Coarse grit from one grinding wheel must not fly to the fine wheel beside it. A fixed upright wall between the two is wanted, one for each machine, 30 a year.

Heights are from the index table's top, distances from its axis toward the rear. At the front, the apex of a splash screen stands on the axis. At 399 is the chamber's rear wall, of 1.5 mm stainless sheet, with two M5 nuts 20 mm left of centre, at heights 130 and 192. Above hangs the gauge: its cover's lower edge is at 220, from 25 to 93, and a beam's underside is at 235 from there back. Below, vanes on the table stop under the wall with their tops at 101. A clip-on rubber seal for 3 mm sheet closes that gap; its lip hangs 7.7 mm below the sheet and must miss the vanes by 0.3. Nozzles leave 43 mm free on either side. Everything is sprayed with water.

The seal fixes two things at once: 3 mm sheet, and a lower edge at 101 + 0.3 + 7.7 = 109 mm. I laser cut the wall from 304, fold it once and passivate it.

It runs from the axis to the rear wall, where a flange 33.5 mm wide turns left over the two nuts. It has no other support. The sheet weighs about 1.2 kg, so it pulls on the screws with 12 N x 0.2 m / 0.062 m = 39 N. Standing on edge, the sheet itself hardly bends, but the thin rear wall gives under 12 N x 0.2 m = 2.4 N m. Even if that wall were held fast all round, 200 mm from the flange's middle, and the flange were a stiff disc of 124 mm, it would tilt by 0.30 x 2400 N mm / (193000 N/mm² x (1.52 mm)³) = 0.0011 rad. The front end then drops by 0.0011 x 399 mm = 0.4 mm at least, so with the flange flat on the rear wall the seal rubs on the vanes, where the gap is only 0.3 mm. I therefore have the flange shimmed when it is fitted: 0.05 mm stainless shims go between it and the rear wall at the lower screw, until the lip clears a vane by 0.3 mm from end to end. Each lifts the front by 0.05 x 399 / 62 = 0.3 mm, so it takes two at least.

The top follows the gauge. The first 95 mm ends at 213, 7 mm under the cover; behind that the wall rises to 233, 2 mm under the beam. It shuts off most of the height without touching the gauge, where a knock would disturb the reading. The flange stays inside the 43 mm that the nozzles leave.

CAD program (OpenSCAD, mm):

```openscad
// Divider. Heights (z) are from the floor, with the index table's top at 1005; y runs from the table's axis toward the rear.

$fn = 96;
eps = 0.01;

LEAF = 1.52;
WALL = 3.04;
CLEAR_5 = 5.5;
WIPER_Z = 1114;
DIVIDER_NOSE = 1218;
DIVIDER_TOP = 1238;
DIVIDER_FLANGE = 32;
DIVIDER_SCREWS_Z = [1135, 1197];
PAN_BACK = 402;
LINER_Y = PAN_BACK - 2 * LEAF;
BEAM_Y = 93;

function arc(c, r, a0, a1, n = $fn / 4) =
    [for (i = [0:n]) let (a = a0 + (a1 - a0) * i / n) c + r * [cos(a), sin(a)]];

// Sheet bent from the web into the flange; the inside radius is one thickness.
module section() {
    bend = [WALL / 2 - 2 * WALL, LINER_Y - 2 * WALL];
    polygon(concat(
        [[WALL / 2, 0]],
        arc(bend, 2 * WALL, 0, 90),
        [[-DIVIDER_FLANGE, LINER_Y], [-DIVIDER_FLANGE, LINER_Y - WALL]],
        arc(bend, WALL, 90, 0),
        [[-WALL / 2, 0]]
    ));
}

// hangs from the liner between the two wheels, up to the gauge's beam; shims behind the flange at its lower screw keep the seal off the vanes
difference() {
    translate([0, 0, WIPER_Z])
        linear_extrude(DIVIDER_TOP - WIPER_Z)
            section();

    translate([-WALL, -eps, DIVIDER_NOSE])
        cube([2 * WALL, BEAM_Y + 2 + eps, DIVIDER_TOP - DIVIDER_NOSE + eps]);

    for (z = DIVIDER_SCREWS_Z)
        translate([12 - DIVIDER_FLANGE, LINER_Y + eps, z])
            rotate([90, 0, 0])
                cylinder(d = CLEAR_5, h = WALL + 2 * eps);
}
```
